- Scrubs pool floors and walls, as the middle part of a robot's front roller.
- Fits on a twelve-sided tube, 56 mm across flats, and must turn with it. Other brushes begin 85 mm to either side of its middle.
- The roller's axis is 44 mm over the floor when the robot stands on its tracks. The brush must reach at least 5 mm further.
- While the pump runs, it must not hold the tracks off the floor: it has to fold under 1.8 N. With the pump off, the brushes carry the robot in the water with its tracks clear of the floor, so that the roller can reverse without turning the robot.
- The housing above leaves a radius of 59 mm.
- 45 rpm, both ways, for two hours at a time, in chlorinated or salted water.
- Worn brushes are replaced without glue.
- 20,000 a year.

Folding under 1.8 N rules out bristles or thick ribs. The brush is a sleeve with 16 straight fins, 1 mm thick and 20 high, that reach a radius of 51, or 7 mm past the tracks.

With a soft compound of about 3 MPa modulus, one fin 170 mm long buckles at π² × 3 × 14.2 / (4 × 20²) = 0.26 N. At most three touch the floor at once, so about 0.8 N folds them. That wants a test with the real compound, which must also show that the fins carry the robot in the water with the pump off.

Notches 6 wide and 9 deep divide each fin's edge. They are shifted from fin to fin, so the next one wipes what the last one missed.

The bore is twelve-sided too, 0.6 smaller than the tube. The sleeve is stretched on, grips without glue, and can't slip round. TPE is moulded over a core, between four jaws that draw off the fins.

The part in CadQuery (millimetres):

```python
"""Middle brush."""

import math
import cadquery as cq

BRUSH_R, SLEEVE_R, FIN = 51, 31, 1  # the soft fins reach past the tracks; 1.5 N folds a roller's, and the running pump loads the lighter axle with 3.5 N
TUBE_FLATS, TUBE_SIDES, SLEEVE_GRIP = 56, 12, 0.6
MIDDLE_BRUSH = 170
MIDDLE_ROWS = 16
NOTCH = (6, 9)
NOTCH_PITCH = 44


def cos(degrees):
    return math.cos(math.radians(degrees))


def prism(flats, sides, half):
    return (
        cq.Workplane("XY")
        .polygon(sides, flats / cos(180 / sides))
        .extrude(half, both=True)
        .rotate((0, 0, 0), (0, 0, 1), 180 / sides)
    )


length = MIDDLE_BRUSH

half, (width, depth), blades = length / 2 - 0.1, NOTCH, []
for shift in (-6, 6):
    notches = (
        cq.Workplane("XZ", origin=(BRUSH_R - depth / 2, 0, shift))
        .rarray(1, NOTCH_PITCH, 1, 4)
        .rect(depth, width)
        .extrude(2, both=True)
    )
    blade = (
        cq.Workplane("XY")
        .box(BRUSH_R - SLEEVE_R + 1, FIN, 2 * half, centered=(False, True, True))
        .translate((SLEEVE_R - 1, 0, 0))
        .cut(notches)
    )
    blades.append(blade)

brush = (
    cq.Workplane("XY")
    .circle(SLEEVE_R)
    .extrude(half, both=True)
    .cut(prism(TUBE_FLATS - SLEEVE_GRIP, TUBE_SIDES, half))
)
for k in range(MIDDLE_ROWS):
    brush = brush.union(blades[k % 2].rotate((0, 0, 0), (0, 0, 1), 360 * k / MIDDLE_ROWS))

result = brush
```
